This earthed housing holds the diode bridge of a 100 A rectifier module, passes its 240 W into a sink, and contains two liquid fills that reach 24 mm above its 100 × 60 mm mounting face. From the centre of that face, with x lengthwise, M5 screws at x = ±27 mm each clamp it with 5 kN at its rim, 30 mm up, through a serrated washer that cuts through its paint and earths it; the bridge's centred copper plate, 41 × 46 × 2 mm with 6 mm corners, is bonded to the floor, a 51 × 53 mm ceramic on it is notched to 6 mm radius round each screw, and live blades rise with their outer faces at y = ±23 mm, needing 4 mm of air. One long side takes a 52 × 19 mm label; fan air passes over the housing, mass should be low, storage is at −40 to 125 °C, and 50,000 are needed a year.

At 50,000 a year a die casting in A380 gives pocket, bosses and fins in one shot. The side walls are only 1.3 mm thick just below the rounded rim, which leaves 5.5 mm from blade to wall.

The pocket takes 60 mm of the length. The ends become nine fins each, counting the side walls, because solid ends would add about 120 g. The fins are 1.4 mm thick at their tips; 1° of draft a side over their height would change that by 1.1 mm, so they taper lengthwise and leave on slides.

Bosses carry the screws' load straight down. They are 8.8 mm across at the rim and 10.5 mm at the floor, inside the ceramic's notches. Under the screw's washer the top ring sees about 175 MPa, just over A380's yield of about 160 MPa. The holes' cored mouths must shrink from 6.4 to 5.8 mm, which brings it to about 145 MPa, and the ring still needs a test.

The back is milled flat for the sink. A seat milled 0.5 mm into the 3 mm floor locates the copper plate with 0.15 mm of play a side.

The model, in CadQuery:

```python
"""Housing."""

from math import radians, tan
import cadquery as cq

LENGTH, WIDTH, HEIGHT = 100, 60, 30
SIDE_DRAFT, CORE_DRAFT = 1, 1.8  # the casting leaves its die
EDGE_R, END_R = 0.8, 1.2
POCKET_L, POCKET_W, POCKET_R = 60, 57.4, 1.3  # leaves 5.5 of air between a blade and the side wall
FLOOR, FLOOR_R = 3, 0.8
SEAT_DEPTH, SEAT_PLAY = 0.5, 0.15  # milled flat into the floor, it locates the base plate
SLOTS, FIN_PITCH, FIN_L = 8, 7.2, 17.5
FIN_ROOT, FIN_TIP, ROOT_R, TIP_R = 2.4, 1.4, 0.8, 0.5  # too thin for draft over their height, they leave on slides
HOLE_D, HOLE_SPAN, HOLE_MOUTH, BOSS_D = 5.2, 54, 6.4, 8.8  # cored tapered, then drilled, for ISO 4762 M5 screws
BACK_STOCK = 0.5  # milled off, so that the back lies flat on a sink
BASE_L = 41
BASE_W = 46
BASE_R = 6
CAST_H = HEIGHT + BACK_STOCK
SEAT_L, SEAT_W, SEAT_R = BASE_L + 2 * SEAT_PLAY, BASE_W + 2 * SEAT_PLAY, BASE_R + SEAT_PLAY
ROOT_X = LENGTH / 2 - FIN_L
HOLES = [(-HOLE_SPAN / 2, 0), (HOLE_SPAN / 2, 0)]


def pocket():
    """The room for the bridge; a boss bulges into it from each end wall."""
    boss_top = BOSS_D / 2
    boss_foot = boss_top + (HEIGHT - FLOOR) * tan(radians(CORE_DRAFT))
    section = cq.Workplane("YZ", origin=(HOLE_SPAN / 2, 0, 0))
    nose = (
        section.polyline([(0, FLOOR), (boss_foot, FLOOR), (boss_top, HEIGHT), (0, HEIGHT)])
        .close()
        .revolve(180, (0, 0, 0), (0, 1, 0))
    )
    boss = (
        section.polyline([(-boss_foot, FLOOR), (boss_foot, FLOOR), (boss_top, HEIGHT), (-boss_top, HEIGHT)])
        .close()
        .extrude(POCKET_L - HOLE_SPAN)
        .union(nose)
    )
    room = (
        cq.Workplane("XY", origin=(0, 0, HEIGHT))
        .rect(POCKET_L, POCKET_W)
        .extrude(FLOOR - HEIGHT, taper=CORE_DRAFT)
        .cut(boss)
        .cut(boss.mirror("YZ"))
    )
    # the upright corners of the end walls
    room = (
        room.edges()
        .filter(lambda e: abs(e.Center().x) > HOLE_SPAN / 2 + 1 and FLOOR + 1 < e.Center().z < HEIGHT - 1)
        .fillet(POCKET_R)
    )
    return room.faces("<Z").edges().fillet(FLOOR_R)


def casting():
    """The housing as it leaves the die."""
    half_back = WIDTH / 2 - CAST_H * tan(radians(SIDE_DRAFT))
    half_root, half_mouth = (FIN_PITCH - FIN_ROOT) / 2, (FIN_PITCH - FIN_TIP) / 2
    body = (
        cq.Workplane("YZ")
        .polyline([(-half_back, -BACK_STOCK), (half_back, -BACK_STOCK),
                   (WIDTH / 2, HEIGHT), (-WIDTH / 2, HEIGHT)])
        .close()
        .extrude(LENGTH / 2, both=True)
        .edges("not (|Y or <Z)")
        .fillet(EDGE_R)
    )
    slot = (
        cq.Workplane("XY", origin=(0, 0, HEIGHT))
        .polyline([(ROOT_X, -half_root), (LENGTH / 2, -half_mouth),
                   (LENGTH / 2, half_mouth), (ROOT_X, half_root)])
        .close()
        .extrude(-CAST_H)
        .edges("|Z")
        .edges("<X")
        .fillet(ROOT_R)
    )
    for i in range(SLOTS):
        cutter = slot.translate((0, (i - (SLOTS - 1) / 2) * FIN_PITCH, 0))
        body = body.cut(cutter).cut(cutter.mirror("YZ"))
    body = body.edges("|Z").edges("<X or >X").fillet(TIP_R)
    envelope = (
        cq.Workplane("XY", origin=(0, 0, HEIGHT - CAST_H / 2))
        .box(LENGTH, 2 * WIDTH, CAST_H)
        .edges("|Y")
        .fillet(END_R)
    )
    cores = (
        cq.Workplane("XY", origin=(0, 0, HEIGHT))
        .pushPoints(HOLES)
        .circle(HOLE_MOUTH / 2)
        .extrude(-CAST_H, taper=CORE_DRAFT)
    )
    return body.intersect(envelope).cut(pocket()).cut(cores)


back = cq.Workplane("XY").rect(2 * LENGTH, 2 * WIDTH).extrude(-HEIGHT)
drills = cq.Workplane("XY").pushPoints(HOLES).circle(HOLE_D / 2).extrude(HEIGHT)
seat = (
    cq.Workplane("XY", origin=(0, 0, FLOOR))
    .rect(SEAT_L, SEAT_W)
    .extrude(-SEAT_DEPTH)
    .edges("|Z")
    .fillet(SEAT_R)
)

result = casting().cut(back).cut(drills).cut(seat)
```
